A scanner's front caster hangs on springs, and this is the fixed upper plate against which its four rubber buffers press. Yearly need: 60.

Positions are from the caster's swivel axis.
- Buffers, 20 mm across, sit under it at (±30, ±30). An M6 bolt through each carries the caster when it drops 6 mm, and must be locked at a set height.
- The caster may rise 3 mm, then meets adjustable M5 stops at (±17, ±35). At that point each buffer presses with 280 N.
- Above is a block, 32 × 60, held by two M8 screws at (0, ±22) that enter from below.
- A bush of 23 mm outside diameter comes down through the middle.
- The caster's own plate below is 82 mm square.
- It gets wet when the floor is mopped.

Everything here is a hole in a flat plate, so I laser-cut it from S235, tumble it and zinc-plate it against mop water. It is 82 mm square like the caster's plate, so all four buffers are fully backed.

The block above supports the middle out to 16 mm, and the buffers press at 30 mm. Two of them bend the overhang with 2 × 280 N × 14 mm = 7.8 N m. At 6 mm thick and 82 mm wide, less two stop holes, the section modulus is 432 mm³, so the stress is 18 MPa.

The thickness is there for the threads. The four bolts screw into M6 holes and are locked by a nut on top, which fixes the height of their heads and so the drop. The four stops are set screws in M5 holes. Steel holds these threads better than aluminium of the same thickness. The M8 screws pass through 9 mm holes, and the centre hole of 23.5 mm clears the bush.

The part in CadQuery (millimetres):

```python
"""Caster mount."""

import cadquery as cq

CASTER_PLATE = 82
CASTER_BOLTS = 60
MOUNT_T = 6
RISER_PITCH = 44
GUIDE_D = 23
BUMP_STOPS = [(x, y) for x in (-17, 17) for y in (-35, 35)]
CLEAR = {3: 3.4, 4: 4.5, 5: 5.5, 6: 6.6, 8: 9, 10: 11}
SIDES = (-1, 1)

CASTER_HOLES = [(x * CASTER_BOLTS / 2, y * CASTER_BOLTS / 2) for x in SIDES for y in SIDES]
RISER_HOLES = [(0, y * RISER_PITCH / 2) for y in SIDES]

plate = (
    cq.Workplane("XY")
    .rect(CASTER_PLATE, CASTER_PLATE)
    .extrude(MOUNT_T)
    .edges("|Z")
    .fillet(8)
)
for d, points in ((6, CASTER_HOLES), (CLEAR[8], RISER_HOLES), (5, BUMP_STOPS), (GUIDE_D + 0.5, [(0, 0)])):
    plate = plate.cut(cq.Workplane("XY").pushPoints(points).circle(d / 2).extrude(MOUNT_T))

result = plate
```
